- Joins a robot's forearm housing to its nodding head.
- Datum: forearm axis, z = 0 at the housing's top rim.
- Housing: Ø33, bore Ø29.6, with a 21 mm wide bulge out to y = -22. Two radial 1.7 mm screws on ±x at z = -2.7. A motor case, 12 mm wide, stands in the bulge out to y = -16.5 and up to z = -1; the lead passes beside it.
- Pitch axis: along y at z = 41. The motor's horn, Ø12 with four M1.6 holes on Ø7, has its face at y = -8.6. The head's sleeve round it ends at y = -11.6 with a Ø14.4 mouth.
- The head sweeps down to 30 mm below that axis, on the +y side of the sleeve's end.
- A Ø2 lead, with a plug of 4.2 x 3.2 mm that is threaded through first, climbs the strut and leaves toward the head below the pitch axis. A slide-in panel, 14 mm wide at the face and 2 mm thick, covers it.
- Loads: 3.5 N along y, 27 mm above the pitch axis; 6 N down on the head, whose middle is at y = 10, also with the forearm level and rolled by 90°; 0.23 N m stall torque.
- Light; 200 yearly.

The head can only be held from one side, so this is a cantilever in bending. It is ABS, printed on its outer side so that the layers run along the upright and a side load doesn't peel them apart there.

The section is 21 x 10 mm, with a 13 mm channel for the lead. At the root the moment is 3.5 x 63.5 = 222 N mm. Over about 100 mm³ that is roughly 2 MPa. With the forearm upright, the 6 N down acts 25.5 mm beside the section's middle: 153 N mm, which is less. With the forearm level and rolled by 90° it acts along y, and that is the worst: 6 x 63.5 = 381 N mm, or 4 MPa, still little for ABS along its layers. The foot is a solid cap 4.5 mm thick over the housing, with a short skirt and two lugs for the screws. In the cap the layers stand across the bending, and the side load does pull on them: 3.5 x 66 = 231 N mm over 22.6 x 4.5² / 6 = 76 mm³ is 3 MPa, and the 6 N along y makes it 6 x 66 / 76 = 5.2 MPa. Well-fused ABS holds some 10 MPa between layers, so that is enough.

At the top a Ø14 journal enters the sleeve's mouth and meets the horn. Two M1.6 screws, one of them central, hold the horn from a recess. Torque goes through the heads of two socket screws in the horn, which sit in drilled 3.05 mm holes. At stall each takes 0.23 / 0.007 = 33 N.

A dovetail groove keeps the panel in without screws.

The model, in build123d:

```python
"""Neck strut. The program's z = 0 lies on the forearm axis, 55 mm below the housing's top rim."""

import math
from collections import namedtuple
from build123d import *

FOREARM_L = 96  # height of the pitch axis above the program's z = 0
HEAD_Y = 10
SLIP = 0.2  # a side, where pieces push together
LEAD = 0.4  # lead-in chamfers
WALL = 1.6
THIN = 1.3
WAY = 5.5  # width of the slot that the lead's plug passes
Screw = namedtuple("Screw", "d length head_d head_h hole pilot")
HORN_SCREW = Screw(1.6, 5, 3.2, 1.3, 1.7, None)  # ISO 7045; it only clamps, for the socket screws' heads carry the torque
NECK_SCREW = HORN_SCREW._replace(length=10)
SHELL_SCREW = Screw(1.7, 6, 3.4, 0.85, 2, 1.4)  # countersunk, self-tapping
HEAD_PLAY = 0.5  # counterbores over the head
CASE_W = 12
HORN_PCD = 7
POCKET_W = CASE_W + 2 * SLIP
RIB = 1.8  # further room on each side of the motor case
LUG_W, LUG_L, LUG_END, SKIRT_H = 5.5, 4.8, 2.4, 1.6  # lugs and skirts inside the shells
TUBE_D = 33  # forearm housing
TUBE_BORE = TUBE_D - 2 * 1.7
ROLL_TOP, ROLL_CAP_TOP, ROLL_CAP_R, ROLL_SCREW_Z = 55, 59.5, 2, 52.3
STRUT_W = 21
STRUT_OUT = 22
STRUT_IN = 12
STRUT_R = 4
RECESS_D, RECESS_DEPTH, NECK_SCREW_ANGLE = 15.2, 6.6, -20
NECK_JOURNAL_D, STUD_BORE, STUD_DEPTH, DRILL_POINT = 14, 3.05, 2, 118
PANEL_W, PANEL_TOP = 14, 89.5
PANEL_T, PANEL_FLARE, PANEL_LAND, CHANNEL_W, CHANNEL_TOP = 2, 0.8, 0.6, 13, 85
STRUT_WAY_Z = 78
STRUT_WAY_L = 10
PITCH_HORN = -18.6  # from the head's middle
CUT = Mode.SUBTRACT


def rod(d, z0, z1, mode=Mode.ADD):
    with Locations((0, 0, (z0 + z1) / 2)):
        Cylinder(d / 2, abs(z1 - z0), mode=mode)


def cone(d0, d1, z0, z1, mode=Mode.ADD):
    with Locations((0, 0, (z0 + z1) / 2)):
        Cone(*((d0 / 2, d1 / 2) if z1 > z0 else (d1 / 2, d0 / 2)), abs(z1 - z0), mode=mode)


def bar(xs, ys, zs, mode=Mode.ADD):
    with Locations(tuple(sum(span) / 2 for span in (xs, ys, zs))):
        Box(*(abs(b - a) for a, b in (xs, ys, zs)), mode=mode)


def across(width, middle=0):
    return middle - width / 2, middle + width / 2


def spigot(d, root, end):
    """A round pilot with a lead-in at its end."""
    bevel = end - math.copysign(LEAD, end - root)
    rod(d, root, bevel)
    cone(d, d - 2 * LEAD, bevel, end)


def screw_hole(screw, through, sunk=0):
    """Clearance for a pan-head screw, with a counterbore if it is sunk."""
    rod(screw.hole, 0, -through, CUT)
    if sunk:
        rod(screw.head_d + HEAD_PLAY, 0, sunk, CUT)


def pilot_hole(screw):
    rod(screw.pilot, 0, -screw.length - 0.6, CUT)


def lugs(angles, d, z0, z1):
    """Blocks for radial screws, inside a bore; they are trimmed round by the piece's outline."""
    with Locations(*[Rot(0, 0, angle) for angle in angles]):
        bar((d / 2 - LUG_L, d / 2), across(LUG_W), (z0, z1))


def frame(origin, x_dir, z_dir):
    return Location(Plane(origin, x_dir, z_dir))


def radial(d, z, angles):
    return [Rot(0, 0, angle) * frame((d / 2, 0, z), (0, 0, 1), (1, 0, 0)) for angle in angles]


SIDE = Location(Plane.XZ)  # its z points to -y
NECK_HORN = SIDE * Pos(0, FOREARM_L, -HEAD_Y - PITCH_HORN) * Rot(0, 0, NECK_SCREW_ANGLE - 90)
NECK_WEB = STRUT_OUT - RECESS_DEPTH + HEAD_Y + PITCH_HORN
HORN_HOLES = [Location(), *PolarLocations(HORN_PCD / 2, 4)]
NECK_HOLES = [NECK_HORN * hole for hole in HORN_HOLES[:2]]
NECK_SCREWS = [hole * Pos(0, 0, NECK_WEB) for hole in NECK_HOLES]
NECK_STUDS = [NECK_HORN * hole for hole in HORN_HOLES[2::2]]
TUBE_SCREW_ANGLES = (0, 180)
ROLL_SEATS = radial(TUBE_D, ROLL_SCREW_Z, TUBE_SCREW_ANGLES)


def dovetail(play):
    """Section of the strut's panel, or with play of its groove, whose mouth is then eased."""
    outer, inner = PANEL_W / 2 + play, PANEL_W / 2 + PANEL_FLARE + play
    with BuildSketch(Plane.XY.offset(ROLL_TOP)) as section:
        right = [(outer + play, -STRUT_OUT), (outer, PANEL_LAND - STRUT_OUT), (inner, PANEL_T - PANEL_LAND - STRUT_OUT), (inner, PANEL_T - STRUT_OUT)]
        Polygon(*right, *[(-x, y) for x, y in reversed(right)], align=None)
    return section.sketch


plug_d = TUBE_BORE - 2 * SLIP
with BuildPart() as strut:
    with BuildSketch(Plane.XZ.offset(STRUT_IN)):
        with Locations((0, FOREARM_L)):
            Circle(STRUT_W / 2)
            Rectangle(STRUT_W, FOREARM_L - ROLL_TOP, align=(Align.CENTER, Align.MAX))
    extrude(amount=STRUT_OUT - STRUT_IN)
    fillet(strut.edges().group_by(Axis.Y)[0].filter_by(lambda e: e.center().Z > ROLL_TOP), STRUT_R)
    with BuildPart() as cap:  # the forearm housing's cap: solid, for it is the strut's root
        rod(TUBE_D, ROLL_TOP, ROLL_CAP_TOP)
        fillet(cap.edges().sort_by(Axis.Z)[-1], ROLL_CAP_R)
        spigot(plug_d, ROLL_TOP, ROLL_TOP - SKIRT_H)
        bar(across(POCKET_W + 2 * RIB), (-TUBE_D, 0), (0, ROLL_TOP), CUT)  # past the servo
    rod(plug_d - 2 * THIN, 0, ROLL_TOP, CUT)
    with BuildPart():
        lugs(TUBE_SCREW_ANGLES, plug_d, ROLL_SCREW_Z - LUG_END, ROLL_TOP)
        rod(plug_d, 0, ROLL_TOP, Mode.INTERSECT)
    bar(across(CHANNEL_W), (-STRUT_OUT, -STRUT_IN - WALL), (ROLL_TOP, CHANNEL_TOP), CUT)
    extrude(dovetail(SLIP), amount=PANEL_TOP - ROLL_TOP, mode=CUT)
    with BuildSketch(Plane.XZ.offset(STRUT_IN)):
        with Locations((0, STRUT_WAY_Z)):
            SlotOverall(STRUT_WAY_L, WAY, rotation=90)
    extrude(amount=WALL, mode=CUT)
    with Locations(NECK_HORN):
        spigot(NECK_JOURNAL_D, NECK_WEB, 0)
        rod(RECESS_D, NECK_WEB, STRUT_OUT, CUT)
    with Locations(*NECK_SCREWS):
        screw_hole(NECK_SCREW, NECK_WEB)
    with Locations(*NECK_STUDS):  # drilled, for the heads that drive the horn
        rod(STUD_BORE, 0, STUD_DEPTH, CUT)
        cone(STUD_BORE, 0, STUD_DEPTH, STUD_DEPTH + STUD_BORE / 2 / math.tan(math.radians(DRILL_POINT / 2)), CUT)
    with Locations(*ROLL_SEATS):
        pilot_hole(SHELL_SCREW)

result = strut.part
```
